Each side of a robot's wrist fork has a belt room closed by a cast cover. Design the seal; 1,000 a year, two per robot.

Lengths run forward from the tilt axis, heights from the centre line. The fork is symmetrical about that line. At its mid-width the outline passes -224 at ±28, -216 at ±44, 35 at ±44 and 58 at ±16, with 12 mm corners; draft brings the milled face 1.5 mm inside this. The motor room opens in the face from -214 forward, up to ±37 high. The cover's rim is 3.5 mm wide and flush with the face. M4 screws pass at -208 and 29 (±35 high) and at -132 and -49 (±36.5 high), each through a boss of the cover about 15 mm across. Those at -208 and -132 enter posts of the fork, 10 mm across, that stand into the motor room from its wall. The joint closes to 0.8 mm. Dust and traces of grease, 5 to 40 °C.

The rim is narrow, so the seal has to be a narrow band that still finds its own place. I cut it from 1 mm NBR sheet, which tolerates grease and is squeezed 20% in the closed joint.

Its outer edge follows the cover and the milled face, 1.5 mm inside the fork's widest outline, so no rubber stands out until the screws are tightened. Rubber keeps its volume, so the squeeze then pushes a bead of about 0.4 mm out of the joint (3.5 x 0.2 / 2 / 0.8), which does no harm. The band is 4.5 mm wide: the full 3.5 mm rim plus 1 mm inward for misplacement. Between the screws it still stops about 1 mm short of the motor room's opening.

The screws stand at the band's inner edge or just inside it, so it swells to a pad of 7.3 mm radius round each of the eight, trimmed at the outer edge. At -208 and -132 the pads reach 2.3 mm past the fork's posts, over the motor room; 2.75 mm of rubber is still clamped round each hole. The screws then hold the thin frame in shape during fitting.

Outline and holes are symmetrical about the centre line, so one cutting die serves both sides of the wrist.

CAD program (CadQuery, mm):

```python
"""Wrist gasket."""

import cadquery as cq

GASKET_SHEET = 1
CLEAR = {3: 3.4, 4: 4.5, 5: 5.5, 6: 6.6, 8: 9, 10: 11, 16: 18}
FORK_REAR = -224
FORK_TIP = 58
FORK_H = 44


def flipped(points):
    """The same points, seen from the other side of their plane."""
    return [(x, -y) for x, y in points]


WRIST_COVER_HOLES = [(x, sign * z) for x, z in ((-208, 35), (-132, 36.5), (-49, 36.5), (29, 35)) for sign in (1, -1)]


def fork_sheet(thickness, inset=0):
    half = [(FORK_REAR + inset, FORK_H - 16 - inset / 4), (FORK_REAR + 8 + inset * 0.6, FORK_H - inset),
            (35 - inset / 2, FORK_H - inset), (FORK_TIP - inset, 16 - inset / 3)]
    return (
        cq.Workplane("XY")
        .polyline(half + flipped(half)[::-1])
        .close()
        .extrude(thickness)
        .edges("|Z")
        .fillet(12 - inset)
    )


thickness = GASKET_SHEET
screw = 4

# The window leaves a pad around each screw
pads = cq.Workplane("XY").pushPoints(WRIST_COVER_HOLES).circle(screw + 3.3).extrude(thickness)
window = fork_sheet(thickness, 6).cut(pads)

result = (
    fork_sheet(thickness, 1.5)
    .cut(window)
    .faces(">Z")
    .workplane(origin=(0, 0, 0))
    .pushPoints(WRIST_COVER_HOLES)
    .hole(CLEAR[screw])
)
```
